Two air hoses of 6 mm and a sensor lead of 4 mm run side by side from a robot's base to its gripper, and hang in loops that whip and wind with every pick. This jaw grips them so that the loops never pull on fittings or plugs, with a few newtons at most. One jaw closes onto a matching lower jaw on the gripper; two more, face to face, form the clamp on the base plate. Across the clamp, measured from its middle, the hoses lie at −6 and +1 mm and the lead at +7 mm. Threads for M4 screws wait at 14.5 mm on either side. On the gripper, 12 mm of height is free above the parting plane, screw heads included. The hoses must not be bent tighter than three times their diameter. That comes to 300 jaws a year.

Flared mouths at both ends matter as much as the grip, because that is where a whipping hose kinks. Printing PA12 from powder gives such curves without a mould, and the nylon doesn't cut the hoses.

The jaw is 26 x 40 mm and 7 mm high. Only the middle 10 mm grips: its grooves are 0.4 mm smaller than each line, enough to hold it without choking a hose. Beyond them the sides flare on a 15 mm radius. A hose lying against that bends to 18 mm at its middle, which is three diameters.

Up and down, a straight slot 8 mm high would miss that need: a hose would have 1 mm of play before it bends over a square edge. So the roof of each mouth flares on a 15 mm radius too, from 3 mm above the parting plane at the grip, where a hose just fits, to 5.3 mm at the end. The lower jaw on the gripper must match: its designer is asked to flare its mouths alike, from 3 mm below the parting plane to 5.3 mm. The chamfer on top runs along the sides only, so that 1.7 mm of nylon remains at both ends.

Both ends are alike, so a second jaw turned over lines up groove for groove, and one shape serves both clamps. Above the grooves 4.2 mm of nylon is left, and above the mouths 4 mm, which thins to 1.7 mm at the ends.

The part in build123d (millimetres):

```python
"""Hose clip. A clamp's jaw: one shuts onto the lower jaw on the gripper, a pair stands on the base. They take the pull of the loops off fittings and plugs."""

from math import radians, tan
from build123d import *

CLEAR = {3: 3.4, 4: 4.5, 5: 5.5, 6: 6.6, 8: 9, 16: 17.5}
HOSE_D = 6
LEAD_D = 4
JAW_L = 26
JAW_W = 40
JAW_H = 7
JAW_CORNER = 3
JAW_SCREW_Y = 14.5
JAW_WAYS, JAW_THROAT, JAW_SQUEEZE = ((1, HOSE_D), (-6, HOSE_D), (7, LEAD_D)), 10, 0.4  # ejector, blow-off and switch
MOUTH_W, MOUTH_H, MOUTH_R = 19, HOSE_D, 15  # width and height at the grip; a hose that lies on a side or roof of the mouth is bent to three diameters
CUT = Mode.SUBTRACT


def corners(size, middle=(0, 0)):
    return [(middle[0] + i * size[0] / 2, middle[1] + j * size[1] / 2) for i in (-1, 1) for j in (-1, 1)]


def facing(point, way):
    return Plane(point, z_dir=way).location


def turned(points):
    """A half section (radius, z), turned about Z."""
    with BuildPart() as solid:
        with BuildSketch(Plane.XZ):
            with BuildLine():
                Polyline(*points, close=True)
            make_face()
        revolve(axis=Axis.Z)
    return solid.part


def holes(points, way, d, depth, lead=0, point=False):
    """Holes that enter at the points and run along way; lead chamfers the mouth, point leaves a 140 degree drill point."""
    mouth = [(d / 2 + lead, 0), (d / 2, lead)] if lead else [(d / 2, 0)]
    tool = turned([(0, 0), *mouth, (d / 2, depth), (0, depth + point * d / 2 * tan(radians(20)))])
    return [facing(p, way) * tool for p in points]


PX = (1, 0, 0)
JAW_SCREWS = [(0, s * JAW_SCREW_Y) for s in (1, -1)]


def hose_ways():
    """The room of two hoses and a lead, along x at z = 0: a throat that grips each of them, and at both ends a mouth that flares sideways, up and down."""
    with BuildPart() as ways:
        with BuildSketch():
            Rectangle(JAW_L, JAW_W)
            Rectangle(JAW_THROAT, JAW_W, mode=CUT)
            with Locations(*corners((JAW_THROAT - 1, MOUTH_W + 2 * MOUTH_R))):
                Circle(MOUTH_R, mode=CUT)
        extrude(amount=JAW_H, both=True)
        with BuildSketch(Plane.XZ):  # the round roofs of the mouths, and their floors in the other jaw
            with Locations(*corners((JAW_THROAT, MOUTH_H + 2 * MOUTH_R))):
                Circle(MOUTH_R)
        extrude(amount=JAW_W / 2, both=True, mode=CUT)
        for y, d in JAW_WAYS:
            add(holes([(-JAW_L / 2, y, 0)], PX, d - JAW_SQUEEZE, JAW_L))
    return ways.part


with BuildPart() as jaw:
    with BuildSketch():
        RectangleRounded(JAW_L, JAW_W, JAW_CORNER)
        with Locations(*JAW_SCREWS):
            Circle(CLEAR[4] / 2, mode=CUT)
    extrude(amount=JAW_H)
    edge = JAW_W / 2 + JAW_H - 1
    with BuildSketch(Plane.YZ):  # a chamfer of 1 along the sides only, as the ends are thin above the mouths
        Rectangle(2 * JAW_W, 4 * JAW_H)
        Polygon((edge, 0), (0, edge), (-edge, 0), (0, -edge), align=None, mode=CUT)
    extrude(amount=JAW_L, both=True, mode=CUT)
    add(hose_ways(), mode=CUT)

result = jaw.part
```
